On the right flank of a robot, six slanted slots glow to show its state. The slots are cut in a 3 mm painted ABS panel, and a light-guiding lens has to fill them.

- The panel is flat there and leans 29° inward from the vertical.
- Seen from the side, the slots are 6 mm wide and 30 mm long with round ends, at 12 mm pitch along the robot. Their tops lean 35° toward the nose.
- They are cut horizontally, straight in from the side, not square to the panel.
- One LED module, 10 mm across, sits behind the middle of the group, its face 6 mm behind the panel's outer surface.
- All six bars should light, end flush with the paint and keep rain out.
- Only 200 a year, so no mould.

One piece fills all six slots. A common plate lies behind the panel, and six bars rise from it to the outer surface. The plate seals every slot with one glue joint and fixes the bars' spacing.

The bars are 5.6 mm wide, so they enter the 6 mm slots with 0.2 mm a side. They run horizontally, as the slots do, and are trimmed flush with the sloping panel. The lens is therefore pushed in sideways, not square to the panel.

The plate is 2.9 mm thick: it starts 0.12 mm behind the 3 mm skin, for glue, and ends at the LED's face. Its outline leans with the slots and overlaps them by about 2 mm all round.

Translucent PETG, printed from filament, diffuses the light and needs no tool.

A single LED would not light all six bars. It lies against the plate and shines straight into the two middle bars only. The outermost bars are about 25 mm from its centre, over eight times the plate's thickness, and translucent PETG loses nearly all the light on the way. The side panel's designer is therefore asked for two more such modules, 24 mm ahead of the first and 24 mm behind it along the robot and wired in parallel with it, so that each shines into two bars. All three lie against the back of the plate, at least 3 mm inside its edge. Each bar is brightest at the middle of its length and fades toward its ends. The model below shows only the lens.

The model, in FreeCAD:

```python
"""Right status lens, in the robot's axes: the origin is on the ground, midway between the wheels; the nose points to -y, the robot's left is +x and z is up."""

import math
import FreeCAD as App
import Part
from FreeCAD import Vector

X = Vector(1, 0, 0)
BOTH = (-1, 1)
SKIN = 3
GLUE_GAP = 0.12
BELT = [(0, -406, 389), (105, -396, 389), (166, -360, 388), (205, -295, 387), (210, -156, 382), (193, -71, 380),
        (195, 31, 376), (208, 112, 373), (197, 302, 363), (128, 358, 360), (0, 358, 360)]
WAIST_FACET = (*BELT[5:7], (163, 0, 434))
STATUS_AT, STATUS_BARS, STATUS_PITCH, STATUS_L, STATUS_W, STATUS_LEAN = (-14, 407), 6, 12, 24, 6, 35


def status_lines():
    """Both ends, in (y, z), of each bar of the status light."""
    lean = math.radians(STATUS_LEAN)
    half_y, half_z = -STATUS_L / 2 * math.sin(lean), STATUS_L / 2 * math.cos(lean)
    return [[(STATUS_AT[0] + (k - (STATUS_BARS - 1) / 2) * STATUS_PITCH + s * half_y, STATUS_AT[1] + s * half_z) for s in BOTH] for k in range(STATUS_BARS)]


def status_bar(line, width, start, end):
    """A bar with round ends, extruded along x."""
    a, b = [Vector(start, y, z) for y, z in line]
    along = (b - a).normalize() * (width / 2)
    across = along.cross(X)
    wire = Part.Wire([
        Part.LineSegment(a + across, b + across).toShape(),
        Part.Arc(b + across, b + along, b - across).toShape(),
        Part.LineSegment(b - across, a - across).toShape(),
        Part.Arc(a - across, a - along, a + across).toShape(),
    ])
    return Part.Face(wire).extrude(X * (end - start))


def on_waist(point):
    """The upper waist facet: its point at (y, z) and its outward normal."""
    a, b, c = [Vector(*p) for p in WAIST_FACET]
    normal = (b - a).cross(c - a).normalize()
    y, z = point
    x = a.x - (normal.y * (y - a.y) + normal.z * (z - a.z)) / normal.x
    return Vector(x, y, z), normal


def waist_layer(low, high):
    """A disc parallel to the waist facet, wider than the lens, between two offsets from the facet."""
    origin, normal = on_waist(STATUS_AT)
    return Part.makeCylinder(100, high - low, origin + normal * low, normal)


def make_left_status_lens():
    lines = status_lines()
    front, rear = lines[0], lines[-1]
    border = zip((*front, *reversed(rear)), ((-3, -5), (-10, 5), (3, 5), (10, -5)))
    corners = [Vector(120, y + dy, z + dz) for (y, z), (dy, dz) in border]
    plate = Part.Face(Part.makePolygon(corners + corners[:1])).extrude(X * 130)
    plate = plate.makeFillet(3, [e for e in plate.Edges if e.BoundBox.XLength > 100])
    plate = plate.common(waist_layer(-2 * SKIN, -SKIN - GLUE_GAP))
    layer = waist_layer(-2 * SKIN, 0)
    bars = [status_bar(line, STATUS_W - 0.4, 120, 250).common(layer) for line in lines]
    return plate.multiFuse(bars).removeSplitter()


result = make_left_status_lens().mirror(Vector(0, 0, 0), X)
Part.show(result)
```
